- Neck post of a robot: holds the nodding head's axle and its worm drive. 1,000 yearly.
- Datum: the spindle's top face and axis; y back, z up.
- Spindle: M4 screws from below at (±18, ±12); harness up its 22 mm bore, then through a nylon sleeve glued into the post's foot: 20 mm outside, 18 mm inside, 9 mm long.
- Head axle along x at y = 0, z = 97. Two 22 mm flanged bearings, flange inner faces at x = ±22. Between them a worm wheel unit, 42 mm across, 27 long.
- Worm upright at y = 28. Bearings: 24 mm, z = 117 to 123; 16 mm, flange resting at z = 79.
- Motor plate at z = 123, M3 at (±18, 17) and (±18, 39).
- 6 mm stop pin along x at y = -1.6, z = 69.
- Encoder: front face, M3 at x = -18, z = 83 and 111. Cover: M3 each side, z = 46; inside it 44.3 x 32.3 up to z = 54.5.
- Loads: 10.6 N·m fore and aft, 380 N on the pin, 125 N at the worm.

Worm and wheel need their axes exactly 28 mm apart, so one piece holds all four bearings. It is milled from a block of aluminium 6061. At 1,000 a year a casting die would not pay.

The post is 44 x 32 mm, to fit the cover. A 28 mm channel, open to the front, takes harness and wheel unit. It leaves two 8 mm side walls and a 3 mm back. The walls alone see 10,600 / (2 x 8 x 32² / 6) = 4 MPa.

From z = 54.5 up the fork widens back to y = 44. A rear window leaves a shelf and a 6 mm bridge for the worm's bearings. Pocket corners of 6.5 and 5.2 mm radius let 12 and 10 mm cutters through.

The M4 threads lie under the side walls, so they can be 11.5 mm deep although the foot is only 8 mm thick. A 20 mm hole in the foot takes the sleeve, which keeps the harness off the metal edge. The axle's two bearing seats and the worm's upper one have 0.3 mm lead-ins.

The part in FreeCAD (millimetres):

```python
"""Tilt fork. Its origin is on the spindle's top face. FORK_SHELF, FORK_BRIDGE and the names in _Z are heights over the robot's floor; FORK_Z, 508, is the part's z = 0."""

import FreeCAD as App
import Part
from FreeCAD import Vector

SIDES = (1, -1)
TIGHT = 0.01  # on the diameter of a bearing's seat
MODULE = 1
GEAR_W = 7
GEAR_Z = 495
SPINDLE_FLANGE = (56, 6)
FORK_Z = GEAR_Z + GEAR_W + SPINDLE_FLANGE[1]
FORK_SCREWS = [(s * 18, t * 12) for s in SIDES for t in SIDES]
COVER_SCREW_Z = 554
TILT_Z = 605
FORK_W, FORK_D, FORK_GAP, FORK_REAR, FORK_THROAT = 44, 32, 28, 44, 8.5
FORK_SHELF, FORK_BRIDGE = (571, 587), (625, 631)  # heights of the worm's two bearing walls
WORM_D = 16
WHEEL_TEETH = 40
WORM_Y = (WORM_D + MODULE * WHEEL_TEETH) / 2
MOTOR_PLATE_SCREWS = [(s * 18, WORM_Y + t * 11) for s in SIDES for t in SIDES]
READER_SCREWS = [(-18, TILT_Z + s * 14) for s in SIDES]
TILT_STOP = (-1.6, -28)
TILT_STOP_PIN = (6, 100)
RIGHT = (1, 0, 0)
UP = (0, 0, 1)

FORK_WEB, FORK_FOOT, FORK_POCKET_R, FORK_WINDOW_R, FORK_CABLE_D = 3, 8, 6.5, 5.2, 20
FORK_THREADS, LEAD_IN = {3: 6.5, 4: 11.5}, 0.3  # depth by thread; chamfer of the bearing seats
TILT_SEAT_D, WORM_SEATS = 22 - TIGHT, (16 - TIGHT, 24 - TIGHT)  # for two F608, an F688 and a 6901
TILT_STOP_HOLE = TILT_STOP_PIN[0] - 0.03


def hole(radius, depth, at, way):
    """A cylinder to cut, sunk at a place on a face that looks the given way."""
    return Part.makeCylinder(radius, depth, Vector(*at), Vector(*way) * -1)


def seat(radius, depth, at, way):
    """A hole with a lead-in chamfer at its mouth."""
    lead = Part.makeCone(radius + LEAD_IN, radius, LEAD_IN, Vector(*at), Vector(*way) * -1)
    return hole(radius, depth, at, way).fuse(lead)


def rounded_box(width, depth, height, radius, corner):
    """A box whose four edges along y are rounded."""
    box = Part.makeBox(width, depth, height, corner)
    return box.makeFillet(radius, [e for e in box.Edges if e.BoundBox.YLength > depth / 2])


def fork_body():
    """The fork seen from the side, from its foot up."""
    front, back, shelf, top = -FORK_D / 2, FORK_D / 2, FORK_SHELF[0] - FORK_Z, FORK_BRIDGE[1] - FORK_Z
    points = [(front, 0), (back, 0), (back, shelf), (FORK_REAR, shelf), (FORK_REAR, top), (front, top), (front, 0)]
    profile = Part.Face(Part.makePolygon([Vector(-FORK_W / 2, y, z) for y, z in points]))
    body = profile.extrude(Vector(FORK_W, 0, 0))
    for (y, z), r in (((back, shelf), FORK_THROAT), ((FORK_REAR, shelf), 6), ((front, top), 6)):
        corner = [e for e in body.Edges if e.CenterOfMass.distanceToPoint(Vector(0, y, z)) < 0.01]
        body = body.makeFillet(r, corner)
    return body


def fork_channel():
    """Open to the front: the harness runs in it, and the worm wheel turns at its top."""
    return rounded_box(FORK_GAP, FORK_D - FORK_WEB, FORK_BRIDGE[1] - FORK_Z + 4, FORK_POCKET_R,
                       Vector(-FORK_GAP / 2, -FORK_D / 2, FORK_FOOT))


def fork_window():
    depth = FORK_REAR - FORK_D / 2 + FORK_WEB + 1
    return rounded_box(FORK_GAP, depth, FORK_BRIDGE[0] - FORK_SHELF[1], FORK_WINDOW_R,
                       Vector(-FORK_GAP / 2, FORK_REAR - depth, FORK_SHELF[1] - FORK_Z))


top = FORK_BRIDGE[1] - FORK_Z
fork = fork_body().cut(fork_channel()).cut(fork_window()).removeSplitter()

holes = [seat(TILT_SEAT_D / 2, FORK_W / 2, (s * FORK_W / 2, 0, TILT_Z - FORK_Z), (s, 0, 0)) for s in SIDES]
holes.append(hole(TILT_STOP_HOLE / 2, FORK_W, (FORK_W / 2, TILT_STOP[0], TILT_Z + TILT_STOP[1] - FORK_Z), RIGHT))  # reamed, for the stop pin
holes.append(seat(WORM_SEATS[1] / 2, FORK_BRIDGE[1] - FORK_BRIDGE[0] + FORK_WINDOW_R, (0, WORM_Y, top), UP))
holes.append(hole(WORM_SEATS[0] / 2, top - FORK_SHELF[0] + FORK_Z + FORK_THROAT, (0, WORM_Y, top), UP))
holes += [hole(1.5, FORK_THREADS[3], (x, y, top), UP) for x, y in MOTOR_PLATE_SCREWS]
holes += [hole(1.5, FORK_THREADS[3], (x, -FORK_D / 2, z - FORK_Z), (0, -1, 0)) for x, z in READER_SCREWS]
holes += [hole(1.5, 9, (s * FORK_W / 2, 0, COVER_SCREW_Z - FORK_Z), (s, 0, 0)) for s in SIDES]
holes += [hole(2, FORK_THREADS[4], (x, y, 0), (0, 0, -1)) for x, y in FORK_SCREWS]
holes.append(hole(FORK_CABLE_D / 2, FORK_FOOT + FORK_POCKET_R, (0, 0, 0), (0, 0, -1)))
for tool in holes:
    fork = fork.cut(tool)

result = fork
Part.show(result)
```
